- Shows at the front of a surge arrester's plug that it is worn out: nothing in the window before, red after. It moves once.
- Datum: x from the plug's rear face, y and z from its middle.
- It turns on a 2.4 mm pin at x 43.5, z 13.5, along y.
- A 2 mm pin drives it, moving straight from x 38.5 to 48.5 at z -9.5. The slider that carries this pin fills the space up to y -1.8; the cap's wall is at y -7.2 beside the pivot.
- Window: 6.5 mm wide in y, centred, from z 15.7 to 18.4.
- Behind the window only x 52.3 to 54.9 is free across the whole width.
- Force available: about 2 N. Flame-retardant, -40 to 80 °C.
- 40,000 a year.

A straight 10 mm push at the bottom has to become a short rise at the top front, which a two-armed lever does in one piece. It is moulded in red nylon, so the colour can't wear off, and nylon turns well on a plastic pin.

The long arm reaches down 23 mm to the driving pin. The pin's 10 mm then turn the lever by 2 × atan(5 / 23) = 24.5°. The pin's distance from the pivot changes between 23.0 and 23.5 mm on the way, so the arm ends in an open fork, with a slot of 2.2 mm.

The flag is a piece of a cylinder round the pivot, 11.3 mm in radius and 1.2 mm thick, so it turns in the narrow space behind the window without coming nearer to the front. It is 3.4 mm high and starts 2 mm below the window. After rising nearly 5 mm it fills all but about 0.1 mm of it.

The arm is 1.2 mm thick and runs just clear of the slider. A 5 mm long hub keeps it square on its pin.

The part in FreeCAD (millimetres):

```python
"""Indicator, as it stands before it moves. x and z are measured from the pivot (x 43.5, z 13.5 in the plug), y from the plug's middle."""

import math

import FreeCAD as App
import Part
from FreeCAD import Vector

RIB = 1.2
DRAFT = 0.5
SIGHT_W = 6.5
FRAME_Y = 7
TRIP_STROKE = 10
PIVOT_D = 2.4
LEVER_L = 23
LEVER_Y = (-3.2, -2)
FLAG_R = 11.3
DRIVE_D = 2
SWING = 2 * math.degrees(math.atan(TRIP_STROKE / 2 / LEVER_L))


def turned(shape, angle):
    """Turns a shape about the pivot, from x toward z."""
    return shape.rotated(Vector(0, 0, 0), Vector(0, -1, 0), angle)


def plate(points):
    """Lever plate with an outline in x and z."""
    outline = [Vector(x, LEVER_Y[1], z) for x, z in points]
    face = Part.Face(Part.makePolygon(outline + outline[:1]))
    return face.extrude(Vector(0, LEVER_Y[0] - LEVER_Y[1], 0))


def drafted_round(radius, y, amount, angle=DRAFT):
    """Round with draft: it narrows away from y; a positive amount goes toward -y."""
    height = abs(amount)
    return Part.makeCone(radius, radius - height * math.tan(math.radians(angle)), height,
                         Vector(0, y, 0), Vector(0, -amount, 0))


hub = Part.makeCylinder(PIVOT_D / 2 + 1.1, LEVER_Y[1] - LEVER_Y[0],
                        Vector(0, LEVER_Y[1], 0), Vector(0, -1, 0))

# fork that the slider's pin runs in
slot = DRIVE_D / 2 + 0.1
fork = turned(plate([
    (0, -1.5), (LEVER_L - 5, -1.5), (LEVER_L - 3, -2.4), (LEVER_L + 2, -2.4),
    (LEVER_L + 2, -slot), (LEVER_L - 1.5, -slot), (LEVER_L - 1.5, slot), (LEVER_L + 2, slot),
    (LEVER_L + 2, 2.4), (LEVER_L - 3, 2.4), (LEVER_L - 5, 1.5), (0, 1.5),
]), -90 - SWING / 2)

arm = turned(plate([(0, -1.5), (FLAG_R - 0.5, -1.5), (FLAG_R - 0.5, 1.5), (0, 1.5)]), -8)

boss = drafted_round(PIVOT_D / 2 + 1.1, LEVER_Y[0], FRAME_Y + LEVER_Y[0])

# flag
flag_amount = LEVER_Y[0] - SIGHT_W / 2 - 0.3
ring = drafted_round(FLAG_R, LEVER_Y[0], flag_amount).cut(
    drafted_round(FLAG_R - RIB, LEVER_Y[0], flag_amount, -DRAFT))
ring = turned(ring, 180)                                  # keeps the seam out of the flag
flag_end = LEVER_Y[0] - flag_amount
end_w = 1.7 - abs(flag_amount) * math.tan(math.radians(DRAFT))
sector = Part.Face(Part.makePolygon([
    Vector(0, LEVER_Y[0], -1.7),
    Vector(0, LEVER_Y[0], 1.7),
    Vector(0, flag_end, end_w),
    Vector(0, flag_end, -end_w),
    Vector(0, LEVER_Y[0], -1.7),
])).extrude(Vector(FLAG_R + 1, 0, 0))
flag = turned(ring.common(sector), -8)

bore = drafted_round(PIVOT_D / 2 + 0.1, LEVER_Y[1], FRAME_Y, -DRAFT)

lever = hub.multiFuse([fork, arm, boss, flag]).removeSplitter()
result = lever.cut(bore).removeSplitter()
Part.show(result)
```
